- The part joins a reducer's turning output to the flange of a robot's forearm tube.
- Datum: the output's face, Ø75.97, with twelve M4 threads, 7 mm deep, on Ø57, the first at 0°.
- The reducer's fixed ring surrounds the output, 2.5 mm behind its face. The fixed housing, Ø127 outside and Ø117 inside, ends 1 mm behind that face. So does the reducer's hollow input shaft, Ø35, which turns fast inside the output. None of the three may be touched.
- The tube's end lies 15 mm ahead of the datum. It has a Ø124 flange, a centring recess Ø84 × 4 and twelve M5 screws on Ø110, the first at 15°. The screws come from the tube's side and reach 9 mm past its end.
- A steel cable sleeve, Ø22.04, is pressed in on the axis.
- Loads: 56 N m of torque, 258 N m of bending.
- A mark on the rim must show the zero position, against a dot on the fixed housing at 0°.
- 150 a year.

Both neighbours must run true to one axis, so the hub is turned from 6061-T6 bar, then drilled and tapped on the mill and painted on the rim only, as paint would fill the 0.03 mm of play in the fits. Aluminium keeps weight off the arm.

A lip, bored Ø76, reaches 2 mm over the output's Ø75.97 rim and centres the hub. It stays 0.5 mm off the fixed ring, and the flat web 1 mm off the input shaft. On the tube's side, a register of Ø83.97, 3 mm high, enters the Ø84 recess. The Ø124 flange starts 1 mm ahead of the output's face, which leaves 2 mm to the fixed housing.

The M4 heads sit in a Ø68 pocket on a 10 mm web, so an M4 × 16 screw has 6 mm of thread in the output. At full torque each of the twelve carries 56 / 0.0285 / 12 ≈ 164 N. Bending loads them more: it pulls the outermost with 2 × 258 / 0.0285 / 12 ≈ 1510 N, so they are of class 12.9 and tightened to about 5 kN, which holds both. The tube's M5 screws enter threads cut through the 14 mm flange. The Ø22 bore grips the sleeve with 0.04 mm of interference, over the web's thickness. A Ø3 dot on the rim marks zero.

The part in CadQuery (millimetres):

```python
"""J4 hub."""

import cadquery as cq

DOT_D, DOT_DEPTH = 3, 1  # zero mark: a dot drilled in the rim
FIT = 0.03
CLEAR = {3: 3.4, 4: 4.5, 5: 5.5, 6: 6.6, 8: 9, 10: 11, 12: 13.5}
J4_SEAT_X = -130
J4_SLEEVE = (22, 19, 110)
HUB_FACE = -166
TUBE_FLANGES = (124, 118)
TUBE_PCDS = (110, 105)
TUBE_REGISTERS = (84, 86)


class WAVE_J4:
    """A bought strain wave unit with its own crossed roller bearing; heights count from the seat of its flange."""

    face = 21
    output = 76
    out_pcd = 57
    out_screws = 12
    out_screw = 4


HUB_T, HUB_WEB, HUB_STEP = J4_SEAT_X - WAVE_J4.face - HUB_FACE, 10, 1
HUB_SEAT = J4_SLEEVE[0] / 2
HUB_PROFILE = [
    (HUB_SEAT, 0.5),
    (HUB_SEAT + 0.5, 0),
    (WAVE_J4.output / 2, 0),
    (WAVE_J4.output / 2, -1.7),
    (WAVE_J4.output / 2 + 0.3, -2),
    (42, -2),
    (42, HUB_STEP),
    (TUBE_FLANGES[0] / 2 - 0.5, HUB_STEP),
    (TUBE_FLANGES[0] / 2, HUB_STEP + 0.5),
    (TUBE_FLANGES[0] / 2, HUB_T),
    (TUBE_REGISTERS[0] / 2 - FIT / 2, HUB_T),
    (TUBE_REGISTERS[0] / 2 - FIT / 2, HUB_T + 2.5),
    (TUBE_REGISTERS[0] / 2 - 0.5, HUB_T + 3),
    (34, HUB_T + 3),
    (34, HUB_WEB),
    (HUB_SEAT + 0.5, HUB_WEB),
    (HUB_SEAT, HUB_WEB - 0.5),
]

hub = cq.Workplane("XZ").polyline(HUB_PROFILE).close().revolve(360, (0, 0, 0), (0, 1, 0))

# screws into the output of the strain wave unit
hub = (
    hub.copyWorkplane(cq.Workplane("XY", origin=(0, 0, HUB_WEB)))
    .polarArray(WAVE_J4.out_pcd / 2, 0, 360, WAVE_J4.out_screws)
    .circle(CLEAR[WAVE_J4.out_screw] / 2)
    .cutBlind(-HUB_WEB)
)

# M5 threads for the tube flange
hub = (
    hub.copyWorkplane(cq.Workplane("XY", origin=(0, 0, HUB_T)))
    .polarArray(TUBE_PCDS[0] / 2, 15, 360, 12)
    .circle(5 / 2)
    .cutBlind(-(HUB_T - HUB_STEP))
)

# zero mark
hub = (
    hub.copyWorkplane(cq.Workplane("YZ", origin=(TUBE_FLANGES[0] / 2, 0, HUB_STEP + 4)))
    .circle(DOT_D / 2)
    .cutBlind(-DOT_DEPTH)
)

result = hub
```
